- Rolls freely lengthwise and grips sideways under a snake robot.
- Datum: outer face of the leg's foot, z = 0; outward is positive.
- It runs in two flanged ball bearings of 4 mm bore in that foot, which is 10 mm thick. Their 0.6 mm flanges stand proud of both faces.
- Only inner rings may be touched by turning parts.
- Tyre: silicone ring, 28 mm inside and 2.5 mm thick, stretched on to 35 mm outside diameter.
- Nothing may stand more than 10 mm outside the foot.
- Load at the tyre: 30 N radial and 30 N sideways, while turning.
- Smooth dry floors. Make 60 a year.

The axle decides the material. A side force of 30 N at 17.5 mm radius, with the radial load, bends it by 0.64 N m at the outer bearing. On 3.99 mm diameter that is about 100 MPa, reversed every turn. This is about the fatigue strength of 6061.

The corner between collar and axle asks for more. The axle bends there with 0.60 N m, or 96 MPa, and even with a 0.1 mm radius the corner raises this about 2.2 times, to 210 MPa; 7075-T6 stands about 160. So the wheel is steel 42CrMo4, quenched and tempered to 1000 MPa, which stands about 450. The corner is turned with that 0.1 mm radius, and no more, so that the bearing still seats on the collar. The wheel weighs 25 g, where aluminium would weigh 9. Against rust the disc is painted; collar and axle stay bare, to keep their fit, and are oiled.

Disc and axle are turned as one piece, which keeps the tyre groove true to the bearings and needs no joint.

The disc is 4 mm thick, 32.5 mm across, and runs 1 mm off the foot. A round groove holds the tyre. A 5.2 mm collar touches only the outer bearing's inner ring. At the far end a 3.2 mm groove takes a clip over a 0.3 mm shim, with about 0.15 mm of end play. The axle runs 1 mm past the groove to back the clip.

The part in build123d (millimetres):

```python
"""Wheel. Disc and stub axle in one; z = 0 is the outer face of the leg's foot."""

from build123d import *

DISC_EDGE = 0.3
FOOT_OUT = 6
FOOT_IN = 4
FOOT_T = FOOT_OUT + FOOT_IN  # it sets the wheel's end play, so both its faces are milled
FLANGE_T = 0.6
WHEEL_D, WHEEL_T, WHEEL_GAP = 35, 4, 1
TYRE, RIM_D = 2.5, 32.5  # the round rim is a ring of rubber for sideways grip
AXLE_D, COLLAR_D, AXLE_END, SHIM_T, END_PLAY = 3.99, 5.2, 1, 0.3, 0.1  # collar and shim touch the inner rings only
CLIP_GROOVE = 3.2
CLIP_T = 0.6
CLIP_PLAY = 0.05
COLLAR_ROUND = 0.1  # where the axle meets the collar; a larger one would hold the bearing off its seat
UP = (Align.CENTER, Align.CENTER, Align.MIN)
DOWN = (Align.CENTER, Align.CENTER, Align.MAX)

groove_top = -FOOT_T - FLANGE_T - SHIM_T - END_PLAY
groove_w = CLIP_T + CLIP_PLAY
with BuildPart() as wheel:
    with Locations((0, 0, WHEEL_GAP)):
        Cylinder(RIM_D / 2, WHEEL_T, align=UP)
        chamfer(wheel.edges().filter_by(GeomType.CIRCLE), DISC_EDGE)
        Cylinder(COLLAR_D / 2, WHEEL_GAP - FLANGE_T, align=DOWN)
        Cylinder(AXLE_D / 2, WHEEL_GAP - groove_top + groove_w + AXLE_END, align=DOWN)
    fillet(wheel.edges().filter_by(GeomType.CIRCLE).group_by(Axis.Z)[1].sort_by(SortBy.RADIUS)[0], COLLAR_ROUND)
    chamfer(wheel.edges().sort_by(Axis.Z)[0], DISC_EDGE)
    with Locations((0, 0, WHEEL_GAP + WHEEL_T / 2)):
        Torus((WHEEL_D - TYRE) / 2, TYRE / 2, mode=Mode.SUBTRACT)
    with BuildSketch(Plane.XY.offset(groove_top)):
        Circle(AXLE_D)
        Circle(CLIP_GROOVE / 2, mode=Mode.SUBTRACT)
    extrude(amount=-groove_w, mode=Mode.SUBTRACT)

result = wheel.part
```
